- Part of the spinning rectifier of a brushless generator: it carries three diodes, joins them electrically and takes away their heat.
- Datum: shaft axis, and the face of an insulating disc 220 mm in diameter on which the part is mounted.
- Two M5 threads in that disc, 78 mm either side of the axis and 35 mm above it.
- Three diodes with M8 studs at 45, 90 and 135 degrees, on a 165 mm circle; 17 mm across flats.
- A shaft and its retaining ring take up the middle 105 mm.
- Another live part of opposite polarity lies below the axis. A varistor on the axis line reaches 16 mm up.
- 69 A in all, 1,500 rpm, moving air.
- 240 a year.

One piece has to conduct, cool and hold, so it is copper: 10 mm ETP plate, laser-cut, drilled, tapped and tinned to keep the contacts clean. The diodes screw straight into M8 threads. At about 1.1 V, 69 A makes some 76 W, which the plate spreads and gives to the passing air.

The shape is a half ring, 214 mm outside and 130 inside, cut off 24 mm above the axis. That leaves 8 mm to the varistor and 48 mm to a plate mounted likewise on the other side.

At 1,500 rpm its 0.8 kg, centred about 65 mm out, pulls with 1.3 kN, and the diodes' 60 g add 0.1 kN. Two M5 screws share that at about 50 MPa even if friction is ignored. Their holes are 5.5 mm, set near the ends of the half ring, clear of the diodes.

The part in FreeCAD (millimetres):

```python
"""Rectifier plate. Heat sink and pole of three diodes.

The shaft's axis is Y and z is up; the insulating disc's face lies at y = -1374, and the plate on its -y side.
"""

import math
import FreeCAD as App
import Part
from FreeCAD import Vector


def circle_of(d, count, start=0, u=0, v=0):
    turns = [math.radians(start + 360 * k / count) for k in range(count)]
    return [(u + d / 2 * math.cos(a), v + d / 2 * math.sin(a)) for a in turns]


def row(first, step, count):
    return [first + step * k for k in range(count)]


def about(middle, step, count=2):
    return row(middle - step * (count - 1) / 2, step, count)


SIDES = (1, -1)
SHAFT_END = -1385
RECTIFIER_Y = (-1374, -1362)
RECTIFIER_D = 220
RECTIFIER_PLATE_T = 10
DIODES = [p for start in (45, 225) for p in circle_of(165, 8, start)[:3]]
PLATE_SCREWS = [(s * x, s * 35) for s in SIDES for x in about(0, 156)]
CLEAR = {5: 5.5, 6: 6.6, 8: 9, 10: 11, 12: 13.5, 16: 17.5, 20: 22}


def rod(start, end, d, x=0, z=0):
    """A cylinder along Y."""
    return Part.makeCylinder(d / 2, end - start, Vector(x, start, z), Vector(0, 1, 0))


def drill(shape, start, end, d, places):
    return shape.cut([rod(start, end, d, x, z) for x, z in places])


plate = rod(RECTIFIER_Y[0] - RECTIFIER_PLATE_T, RECTIFIER_Y[0], RECTIFIER_D - 6)
plate = drill(plate, SHAFT_END, RECTIFIER_Y[0], 130, [(0, 0)])
plate = plate.cut(Part.makeBox(2 * RECTIFIER_D, RECTIFIER_Y[0] - SHAFT_END, RECTIFIER_D + 24,
                               Vector(-RECTIFIER_D, SHAFT_END, -RECTIFIER_D)))
plate = drill(plate, SHAFT_END, RECTIFIER_Y[0], 8, DIODES[:3])
plate = drill(plate, SHAFT_END, RECTIFIER_Y[0], CLEAR[5], PLATE_SCREWS[:2])

result = plate
Part.show(result)
```
